A pair of links ties the fulcrum of a vegetable slicer's hand lever to the frame and rocks fore and aft as the lever swings, which makes 6,000 links a year. On one straight line from the lower pivot, an 8 mm pin, each link takes a 6 mm pin at 200 mm and a removable 6 mm lock pin at 217 mm; the two links stand 17.8 mm apart, and the 6 mm pins can grip 30 mm across the pair. The worst cut pulls on each link with 400 N, and the slicer is washed every day.

Strength hardly matters here: at the 8.1 mm hole, 400 N / ((20 − 8.1) x 6) is under 6 MPa. The pins decide the thickness. Two plates of 6 mm and the 17.8 mm gap make 29.8 mm, just inside the 30 mm grip.

I use 6061-T6 aluminium plate, which is light and doesn't rust. A flat outline with no bends can be laser cut, with no die to pay for. The holes are reamed afterwards, to 8.1 and 6.1 mm, since a laser leaves too rough and tapered a wall for a pivot.

The link is 20 mm wide, which leaves 6 mm of metal round the larger hole. Both ends are full half-rounds about the outermost holes, so no corner swings out as it rocks, and the whole link is 237 mm long. Tumbling takes off the sharp edges that a hand would meet in washing.

The model, in OpenSCAD:

```openscad
// Link.

$fn = 96;

SPARE_HOLES = [17, 37];  // holes in the lever, measured from its 6 mm fulcrum pin. The link repeats only the first: at 98 degrees of lift, the lock pin goes through both links and the lever and holds the pusher up
PIN_HOLE = 6.1;
LINK_L = 200;
LINK_W = 20;
LINK_T = 6;
CLEVIS_HOLE = 8.1;
LINK_HOLES = [[0, CLEVIS_HOLE], [LINK_L, PIN_HOLE], [LINK_L + SPARE_HOLES[0], PIN_HOLE]];

module link() {
    linear_extrude(LINK_T)
        difference() {
            hull()
                for (x = [0, LINK_HOLES[len(LINK_HOLES) - 1][0]])
                    translate([x, 0])
                        circle(d = LINK_W);
            for (hole = LINK_HOLES)
                translate([hole[0], 0])
                    circle(d = hole[1]);
        }
}

link();
```
